In a thumbnail-sized drone motor, this shaft joins the turning bell and the propeller to two ball bearings. Take the lower bearing's underside as zero. The bearings have 1.5 mm bores and lie at 0 to 1.2 mm and 3.9 to 5.1 mm; their inner rings are 2.2 mm outside, and the outer rings start at 3.2 mm. The bell's hub has a 2.0 mm bore from 5.5 to 7.6 mm. On it stands a propeller 4.6 mm high with a 1.48 mm grip.

Below the lower bearing go a 0.3 mm shim and a 0.3 mm C-clip of 1.25 mm bore, with 0.15 mm of end play, in a hole 3.5 mm wide. Torque is 2.4 mN m, and pulling a propeller off takes perhaps 40 N. Make 80,000 a year.

A collar larger than the shaft makes turning from bar wasteful at 80,000 a year, so the blank is cold headed. Stainless 420 can be headed soft, then hardened and ground where the bearings and bell fit.

The shaft is 14.6 mm long and 1.5 mm in diameter. The collar, 2.6 mm across and 0.4 mm thick, stands on the upper inner ring and stays clear of the outer one. It also stops the bell at the right height. Above it a 2.02 mm seat gives the bell 0.02 mm of press, with a 0.4 mm cone to lead it on.

The top stands 1 mm proud of the propeller. At the bottom a groove, 1.25 mm in diameter and 0.35 mm wide, takes the clip. A propeller's pull bears on the 0.65 mm lip below it: 40 / (π x 1.25 x 0.65) = 16 MPa in shear, which is little for hardened steel.

The model, in build123d:

```python
"""Motor shaft."""

from math import sqrt
from build123d import *

UP = (Align.CENTER, Align.CENTER, Align.MIN)
DOWN = (Align.CENTER, Align.CENTER, Align.MAX)
SCREW_D = 1.4
SHAFT_D, SHAFT_Z, SHAFT_CHAMFER = 1.5, (-1.4, 13.2), 0.15
SHAFT_COLLAR_D, SHAFT_COLLAR_T = 2.6, 0.4  # it stands on the upper bearing, and the cap is pressed home on it
SHAFT_PRESS, SHAFT_LEAD = 0.02, 0.4  # of the seat for the cap, and the length of the cone that leads to it
GROOVE_D = 1.25
GROOVE_W = 0.35
SHIM_T = 0.3
CLIP_T = 0.3
END_PLAY = 0.15  # between shim and bearing; the stack scatters by 0.1 either way
CLIP_Z = -END_PLAY - SHIM_T - CLIP_T
BEARING_W = 1.2
BEARING_SEAT_D, BEARING_SHOULDER_D = 3.99, 3.4  # a light press, N7
BASE_T = 1.5
BASE_LOBE_R = 1.4
MOTOR_PCD = 6.6
MOTOR_SCREWS = 3
BASE_COLLAR_D, BASE_TUBE_D, BASE_H, LEAD_IN = 5.6, 5, 5.1, 0.1
BASE_FLAT = 2.3  # from the axis: a flat on the tube lines the sheets up, and turns the stack to its lead
STATOR_D, STATOR_Z, TEETH, TOOTH_W, YOKE_R, TIP_R, SLOT_MOUTH = 10, 2.8, 9, 1.0, 3.15, 4.55, 0.8
LAMINATION_T, LAMINATIONS = 0.35, 6
STACK_H, COAT_T = LAMINATIONS * LAMINATION_T, 0.1  # epoxy in the slots and on both ends of the stack
COIL_SIDE, COIL_END, COIL_X = 0.5, 0.65, (3.2, 4.3)
BELL_D, RING_Z = 12.7, (2.4, 5.8)
RING_BORE = 11.5  # the ring's wall returns the magnets' flux
POLES, MAGNET_W, MAGNET_Z, AIR_GAP, GLUE = 12, 2.3, (2.6, 5.2), 0.15, 0.04
CAP_HUB_D, CAP_RIM_Z, CAP_CROWN_Z, CAP_TOP_Z = 3.6, 6.3, 7.1, 7.6
CAP_BORE, CAP_POCKET_D, CAP_ROOF_Z, CAP_SEAT_Z = 2, 10.4, 6.2, BASE_H + SHAFT_COLLAR_T
CAP_SPIGOT_Z = 4.8  # the spigot is castellated: each magnet butts on the floor of a notch of its own
CAP_WINDOWS, CAP_WINDOW, CAP_WINDOW_R = 6, [(2.8, 0), (4.15, -0.9), (4.15, 0.9)], 0.8  # the centres of a window's corners


def both_ends(half):
    return [*half, *((a, -b) for a, b in reversed(half))]


def outline(points, plane=Plane.XY, radius=0):
    """A flat face through the points, its corners rounded."""
    area = sum(a * d - b * c for (a, b), (c, d) in zip(points, [*points[1:], points[0]]))
    face = Face(Wire.make_polygon([(a, b, 0) for a, b in (points if area > 0 else points[::-1])]))
    return plane * (face.fillet_2d(radius, face.vertices()) if radius else face)


def turned(profile):
    """A body of revolution about z, from radii and heights."""
    with BuildPart() as body:
        revolve(outline(profile, Plane.XZ), Axis.Z)
    return body.part


def base_plan(play=0):
    """The three lobes of a motor's base."""
    with BuildSketch() as plan:
        RegularPolygon(MOTOR_PCD / 2, MOTOR_SCREWS)
        offset(amount=BASE_LOBE_R + play)
    return plan.sketch


def base_profile():
    """Radii and heights of the base's turned form: flange, collar under the stator, and a tube with two bearing seats."""
    seat, shoulder, tube, rim = BEARING_SEAT_D / 2, BEARING_SHOULDER_D / 2, BASE_TUBE_D / 2, MOTOR_PCD / 2 + BASE_LOBE_R + 0.05
    return [(seat + LEAD_IN, 0), (rim, 0), (rim, BASE_T), (BASE_COLLAR_D / 2, BASE_T), (BASE_COLLAR_D / 2, STATOR_Z), (tube, STATOR_Z), (tube, BASE_H - LEAD_IN),
            (tube - LEAD_IN, BASE_H), (seat + LEAD_IN, BASE_H), (seat, BASE_H - LEAD_IN), (seat, BASE_H - BEARING_W), (shoulder, BASE_H - BEARING_W),
            (shoulder, BEARING_W), (seat, BEARING_W), (seat, LEAD_IN)]


def make_motor_base():
    with BuildPart() as base:
        add(turned(base_profile()))
        extrude(base_plan(), amount=BASE_H, mode=Mode.INTERSECT)
        with Locations((BASE_FLAT, 0, STATOR_Z)):
            Box(1, BASE_TUBE_D, BASE_H, align=(Align.MIN, Align.CENTER, Align.MIN), mode=Mode.SUBTRACT)
        with Locations((0, 0, BASE_T)), PolarLocations(MOTOR_PCD / 2, MOTOR_SCREWS):
            Cylinder(SCREW_D / 2, BASE_T, align=DOWN, mode=Mode.SUBTRACT)
    return base.part


def slot_outline():
    """The slot between two teeth of the stator, about +x."""
    half = 180 / TEETH
    flank = [Vector(sqrt(r * r - TOOTH_W**2 / 4), -TOOTH_W / 2).rotate(Axis.Z, half) for r in (YOKE_R, TIP_R)]
    points = [(flank[0].X, flank[0].Y), (flank[1].X, flank[1].Y), (TIP_R, SLOT_MOUTH / 2), (STATOR_D / 2 + 0.6, SLOT_MOUTH / 2)]
    return both_ends(points)


def stator_plan(coat=0):
    """Teeth and yoke; a coat narrows the slots."""
    slot = outline(slot_outline())
    with BuildSketch() as plan:
        Circle(STATOR_D / 2)
        with PolarLocations(0, TEETH, start_angle=180 / TEETH):
            add(Face(slot.outer_wire().offset_2d(-coat)) if coat else slot, mode=Mode.SUBTRACT)
    return plan.sketch


def make_lamination():
    with BuildPart() as lamination:
        extrude(stator_plan(), amount=LAMINATION_T)
        with BuildSketch():
            Circle((BASE_TUBE_D + GLUE) / 2)
            split(bisect_by=Plane.YZ.offset(BASE_FLAT + GLUE / 2), keep=Keep.BOTTOM)
        extrude(amount=LAMINATION_T, mode=Mode.SUBTRACT)
    return lamination.part


def make_stator_coat():
    """The bore, the collar's seat and the teeth's tips stay bare; z = 0 is the underside of the stack."""
    with BuildPart() as coat:
        extrude(Plane.XY.offset(-COAT_T) * stator_plan(COAT_T), amount=STACK_H + 2 * COAT_T)
        extrude(stator_plan(), amount=STACK_H, mode=Mode.SUBTRACT)
        Cylinder(BASE_COLLAR_D / 2 + COAT_T, 3 * STACK_H, mode=Mode.SUBTRACT)
    return coat.part


def make_winding():
    """Nine coils on the coated teeth, and the wires that link them; z = 0 is the underside of the stack."""
    wide, high = TOOTH_W + 2 * COAT_T, STACK_H + 2 * COAT_T
    with BuildPart() as coil:
        with BuildSketch(Plane.YZ.offset(COIL_X[0])):
            with Locations((0, STACK_H / 2)):
                RectangleRounded(wide + 2 * COIL_SIDE, high + 2 * COIL_END, COIL_END)
                Rectangle(wide, high, mode=Mode.SUBTRACT)
        extrude(amount=COIL_X[1] - COIL_X[0])
    with BuildPart() as winding:
        with PolarLocations(0, TEETH):
            add(coil.part)
        add(turned([(YOKE_R + 0.3, -0.6), (YOKE_R + 0.7, -0.6), (YOKE_R + 0.7, -0.25), (YOKE_R + 0.3, -0.25)]))
    return winding.part


def make_flux_ring():
    with BuildPart() as ring:
        Cylinder(BELL_D / 2, RING_Z[1] - RING_Z[0], align=UP)
        Hole(RING_BORE / 2)
    return ring.part


def make_magnet():
    with BuildPart() as magnet:
        with BuildSketch():
            Circle((RING_BORE - GLUE) / 2)
            Circle(STATOR_D / 2 + AIR_GAP, mode=Mode.SUBTRACT)
            Rectangle(BELL_D, MAGNET_W, align=(Align.MIN, Align.CENTER), mode=Mode.INTERSECT)
        extrude(amount=MAGNET_Z[1] - MAGNET_Z[0])
    return magnet.part


def cap_profile():
    """Radii and heights of the bell's cap: a seat on the shaft's collar, a spigot in the flux ring, a crown and a hub."""
    bore, hub, pocket, spigot = CAP_BORE / 2, CAP_HUB_D / 2, CAP_POCKET_D / 2, (RING_BORE - GLUE) / 2
    return [(bore, CAP_SEAT_Z + LEAD_IN), (bore + LEAD_IN, CAP_SEAT_Z), (hub, CAP_SEAT_Z), (hub, CAP_ROOF_Z), (pocket, CAP_ROOF_Z), (pocket, CAP_SPIGOT_Z),
            (spigot - LEAD_IN, CAP_SPIGOT_Z), (spigot, CAP_SPIGOT_Z + LEAD_IN), (spigot, RING_Z[1]), (BELL_D / 2, RING_Z[1]),
            (BELL_D / 2, CAP_RIM_Z), (pocket, CAP_CROWN_Z - 0.2), (hub + 0.5, CAP_CROWN_Z), (hub, CAP_TOP_Z), (bore, CAP_TOP_Z)]


def make_bell_cap():
    with BuildPart() as cap:
        add(turned(cap_profile()))
        with BuildSketch():
            with PolarLocations(CAP_POCKET_D / 2, POLES):
                Rectangle(2, MAGNET_W + GLUE)
        extrude(amount=MAGNET_Z[1], mode=Mode.SUBTRACT)
        with BuildSketch():
            with PolarLocations(0, CAP_WINDOWS):
                add(offset(outline(CAP_WINDOW), CAP_WINDOW_R, mode=Mode.PRIVATE))
        extrude(amount=CAP_TOP_Z, mode=Mode.SUBTRACT)
    return cap.part


def shaft_profile(stock=0):
    """Radii and heights: journal, collar, the cap's seat and the propeller's end; with stock for grinding on the first and the third."""
    (low, high), r, end = SHAFT_Z, SHAFT_D / 2, SHAFT_D / 2 - SHAFT_CHAMFER
    collar, seat = SHAFT_COLLAR_D / 2, (CAP_BORE + SHAFT_PRESS) / 2 + stock
    return [(0, low), (end, low), (r + stock, low + SHAFT_CHAMFER + stock), (r + stock, BASE_H - stock), (collar, BASE_H - stock), (collar, CAP_SEAT_Z), (seat, CAP_SEAT_Z),
            (seat, CAP_TOP_Z - SHAFT_LEAD), (r, CAP_TOP_Z), (r, high - SHAFT_CHAMFER), (end, high), (0, high)]


def make_shaft():
    with BuildPart() as shaft:
        add(turned(shaft_profile()))
        add(turned([(GROOVE_D / 2, CLIP_Z), (SHAFT_D, CLIP_Z), (SHAFT_D, CLIP_Z + GROOVE_W), (GROOVE_D / 2, CLIP_Z + GROOVE_W)]), mode=Mode.SUBTRACT)
    return shaft.part


base, lamination, coat, winding, shaft, cap, flux_ring, magnet = (make() for make in (
    make_motor_base, make_lamination, make_stator_coat, make_winding, make_shaft, make_bell_cap, make_flux_ring, make_magnet))

result = shaft
```
